A patrol robot's frame hangs from two straight lengthwise members under a flat deck, and this is one of them; 400 are needed a year. Measured from the nose plate's rear face, the tail plate's front face is at 892 mm. Vertical M6 bolts from the deck cross the member at 35 and 870, and M8 bolts from the mast's tower at 217 and 387. Suspension bulkheads meet its underside at 72 to 77, 162 to 167, 270 to 275 and 595 to 600. Side arms meet its outer face at 250, 450, 650 and 865, damper brackets its top at 107 and 132. The top must lie flat under the deck, and a battery strap passes 47 mm below it. The worst vertical bending is 130 Nm, at the bolt at 387. Joining the frame may move members by up to 3 mm, while the bolts must still match the deck. It works outdoors.

The member has to be straight, flat on top and easy to join to plates, so I saw it from 31.75 mm square steel tube with a 2 mm wall, 892 mm long with square ends. It leaves 15 mm above the battery strap.

A bolt tightened across a 2 mm wall would crush the tube. I therefore drill vertical holes of 16 mm for the M6 bolts and 19.05 mm for the M8 bolts, through both walls. Solid plugs are welded into them and drilled to size once the frame is finished, which takes up the 3 mm of movement.

The holes make the weakest section. Ignoring the plugs, the 19.05 mm hole and the tube's rounded corners leave a section modulus of about 1,106 mm³, so 130 Nm gives 118 MPa, half the yield of S235. The rail is powder-coated with the frame after welding.

CAD program (build123d, mm):

```python
"""Top rail. z runs back from the nose plate's rear face; y is vertical."""

from math import cos, radians, tan
from build123d import *

SHEET = 1.9
PLATE = 4.76
PLATE_THICK = 7.94
TUBE, TUBE_SMALL, TUBE_POST, TUBE_WALL = 31.75, 25.4, 15.875, 2
SIDES = (1, -1)
AXLE_Y = 330
MAST_Y = -148
WALL = 3.4
FLANK_X, FENDER_X = 263, 288
CLEAT_HOLE = 28
CLEATS = [(FENDER_X, -290), (FLANK_X, -80), (FENDER_X, 298), (FENDER_X, 415)]  # brackets that tie the robot's shell to the deck
FRAME_TOP = 316
RAIL_X = 62
NOSE_PLATE_Y = -450
TAIL_PLATE_Y = 442
RAIL_UNDER = FRAME_TOP - TUBE
DECK_TOP = FRAME_TOP + SHEET
BAY_FRONT = -175
BAY_BACK = 145
OUTRIGGER_Y = 200
OUTRIGGER_L = 180
BAY_L = BAY_BACK - BAY_FRONT
GUARD_Z = 141
GUARD_LEAN = 30
GUARD_Y = OUTRIGGER_Y - (RAIL_UNDER - GUARD_Z) * tan(radians(GUARD_LEAN))
GUARD_LEG_L, GUARD_POST_L = (RAIL_UNDER - GUARD_Z) / cos(radians(GUARD_LEAN)), RAIL_UNDER - GUARD_Z - TUBE_SMALL / 2
GUARD_HOLE = 10
GUARD_HOLE_Y = 35
TAIL_CLEAT = (CLEATS[-1][0] - WALL - CLEAT_HOLE, CLEATS[-1][1])  # its screw passes through the tail outrigger
DECK_RAIL_Y, DECK_BOLT_X, VENT = (-415, 420), 175, 4
BELLY_BOLTS = (-125, 0, 125)
FORK = 40
PIN_L = 2 * (FORK + 2)
SHIM_T = 1
TOWER_Z = 579
TOWER_BOLT_Y = 85
TOWER_LEG_L = TOWER_Z - PLATE_THICK - DECK_TOP - PLATE
STALK_L = 305


def holes(d, spots, plane=Plane.XY, reach=600):
    """Through holes, square to the plane."""
    add([Solid.make_cylinder(d / 2, 2 * reach, Plane(plane.from_local_coords((*p, -reach)), z_dir=plane.z_dir)) for p in spots], mode=Mode.SUBTRACT)


def square_tube(size, length, cross_holes=(), first=0.0, last=0.0):
    """A sawn length along z with mitred ends; cross_holes: (diameter, z) along y."""
    with BuildPart() as tube:
        with BuildSketch(Plane.XY.offset(-size)):
            RectangleRounded(size, size, TUBE_WALL)
            Rectangle(size - 2 * TUBE_WALL, size - 2 * TUBE_WALL, mode=Mode.SUBTRACT)
        extrude(amount=length + 2 * size)
        split(bisect_by=Plane.XY.rotated((0, -first, 0)))
        split(bisect_by=Plane.XY.offset(length).rotated((0, -last, 0)), keep=Keep.BOTTOM)
        for d, z in cross_holes:
            holes(d, [(0, z)], Plane.XZ)
    return tube.part


BULKHEAD_Y = (-AXLE_Y - PIN_L / 2 - SHIM_T - PLATE, -AXLE_Y + PIN_L / 2 + PLATE)  # outer faces
SLEEVE_HOLE = {6: 16, 8: 19.05}  # drawn bar is under size, and a drilled hole over
TUBES = {  # size, length, cross holes, mitres
    "Top rail": (TUBE, TAIL_PLATE_Y - NOSE_PLATE_Y, [(SLEEVE_HOLE[6], y - NOSE_PLATE_Y) for y in DECK_RAIL_Y] + [(SLEEVE_HOLE[8], MAST_Y + s * TOWER_BOLT_Y - NOSE_PLATE_Y) for s in SIDES]),
    "Keel rail": (TUBE_SMALL, BAY_L, [(SLEEVE_HOLE[6], BAY_L / 2 + y) for y in BELLY_BOLTS]),
    "Outrigger": (TUBE, OUTRIGGER_L, [(SLEEVE_HOLE[6], DECK_BOLT_X - RAIL_X - TUBE / 2)]),
    "Tail outrigger": (TUBE, OUTRIGGER_L + 15, [(SLEEVE_HOLE[6], TAIL_CLEAT[0] - RAIL_X - TUBE / 2)]),
    "Nose brace": (TUBE_SMALL, BULKHEAD_Y[0] - NOSE_PLATE_Y, [(VENT, 35)]),
    "Bay brace": (TUBE_SMALL, BAY_FRONT - PLATE - BULKHEAD_Y[1], [(VENT, 50)]),
    "Guard rail": (TUBE_SMALL, 2 * GUARD_Y, [(GUARD_HOLE, GUARD_Y + s * GUARD_HOLE_Y) for s in SIDES], 45 - GUARD_LEAN / 2, GUARD_LEAN / 2 - 45),
    "Guard leg": (TUBE_SMALL, GUARD_LEG_L, [(VENT, GUARD_LEG_L - 25)], 45 - GUARD_LEAN / 2, -GUARD_LEAN),
    "Guard post": (TUBE_POST, GUARD_POST_L, [(VENT, 30)]),
    "Tower leg": (TUBE_SMALL, TOWER_LEG_L, [(VENT, 30)]),
    "Cable stalk": (TUBE_POST, STALK_L, [(VENT, 15)])}

result = square_tube(*TUBES['Top rail'])
```
